The emergency stop sits on a steel plate inside the robot's neck and is reached through a round opening in the neck's skin. Something must close the view into the machine around it. Ten a year.

From the plate's outer face, along the button's axis:
- the button needs a 22.3 mm hole, and its 30 mm collar clamps whatever lies on the plate, up to 6 mm thick;
- its head is 40 mm across and ends 36 mm beyond the collar's seat;
- the skin's outer face is 34 mm out on the axis. It leans 18 degrees inward going up, and falls back 2 mm at 30 mm to either side;
- the opening is 66 mm, on the axis.

Plate and skin may sit 2.3 mm off each other. People slap the button with 250 N. Fingers must get round its head.

The button can hold this part itself, so I make a cup with a 2 mm floor that is clamped under the collar. No other fixing is needed. It is printed in ABS from the floor upward, which suits ten a year and a rim that is different all the way round. The ABS is yellow, because ISO 13850 asks for a yellow ground behind an emergency stop's red button; black like the neck would miss that.

The outside is 60 mm, leaving 3 mm all round in the opening. That covers the 2.3 mm of error, so the cup stands clear of the skin at rest. The wall is 2 mm, and the inside 56 mm. Fingers have only 8 mm beside the button's head, so gripping it is to be tested.

The rim is cut to the skin's own surface, so the cup ends flush although the neck leans and curves.

The hole is 22.5 mm. A slap presses the floor with 250 N / 309 mm² = 0.8 MPa, which ABS takes easily.

CAD program (CadQuery, mm):

```python
"""Stop well, printed in yellow ABS, built where it sits in the robot: the plate's outer face is at y = 150, and the button's axis runs outward along +y at x = 0, z = 1147. z is up."""

import math
import cadquery as cq

NECK = ((860, 189, 266, 276, 2.1, 3.8, 2.9, 2.9, 1.5),
        (1110, 132, 165, 196, 2.07, 3.2, 2.6, 2.6, 1.5),
        (1360, 98, 107, 122, 2.03, 2.6, 2.3, 2.3, 1.5),
        (1610, 87, 87, 87, 2.0, 2.0, 2.0, 2.0, 1.5))
STOP_Z = 1147
STOP_WELL = 66
BUTTON_HOLE = 22.3
PORT_GAP = 3  # round what the frame carries through a cover: bends stray 1.1, forming 0.5, stops 0.3, and 15 K add 0.4
STOP_PLATE_Y = 150


def sin(degrees):
    return math.sin(math.radians(degrees))


def cos(degrees):
    return math.cos(math.radians(degrees))


def skin_point(rows, z, turn):
    """The skin at height z. turn runs from 0 at the front over 90 on the left to 180 behind."""
    weights = [math.prod((z - other[0]) / (row[0] - other[0]) for other in rows if other is not row) for row in rows]
    half, front, rear, *full, draft = (sum(w * row[k] for w, row in zip(weights, rows)) for k in range(1, 9))
    across, along = sin(turn), -cos(turn)
    reach, m, n = (front, *full[:2]) if along < 0 else (rear, *full[2:])
    r = 1.3
    for _ in range(10):
        a, b = abs(r * across) ** m, abs(r * along) ** n
        r -= r * (a + b - 1) / (m * a + n * b)
    y = reach * r * along
    return cq.Vector((half - abs(y) * sin(draft)) * r * across, y, z)


def smooth(points):
    return cq.Edge.makeSpline(points, parameters=list(range(len(points))))


def sector(rows, heights, turns):
    """A loft of part of the skin, solid to its chord."""
    sections = []
    for k in range(8):
        z = heights[0] + (heights[1] - heights[0]) * k / 7
        outer = [skin_point(rows, z, t) for t in range(turns[0], turns[1] + 1, 5)]
        sections.append(cq.Wire.assembleEdges([smooth(outer), cq.Edge.makeLine(outer[-1], outer[0])]))
    return cq.Solid.makeLoft(sections)


plate_y = STOP_PLATE_Y
z = STOP_Z
d = STOP_WELL
neck_rear = cq.Workplane(obj=sector(NECK, (930, 1630), (90, 270)))

seat = cq.Plane(origin=(0, plate_y, z), xDir=(1, 0, 0), normal=(0, 1, 0))
bore = cq.Workplane(seat).workplane(offset=2).circle(d / 2 - PORT_GAP - 2).extrude(60)
well = (
    cq.Workplane(seat)
    .circle(d / 2 - PORT_GAP)
    .circle(BUTTON_HOLE / 2 + 0.1)
    .extrude(60)
    .cut(bore)
    .intersect(neck_rear)
)

result = well
```
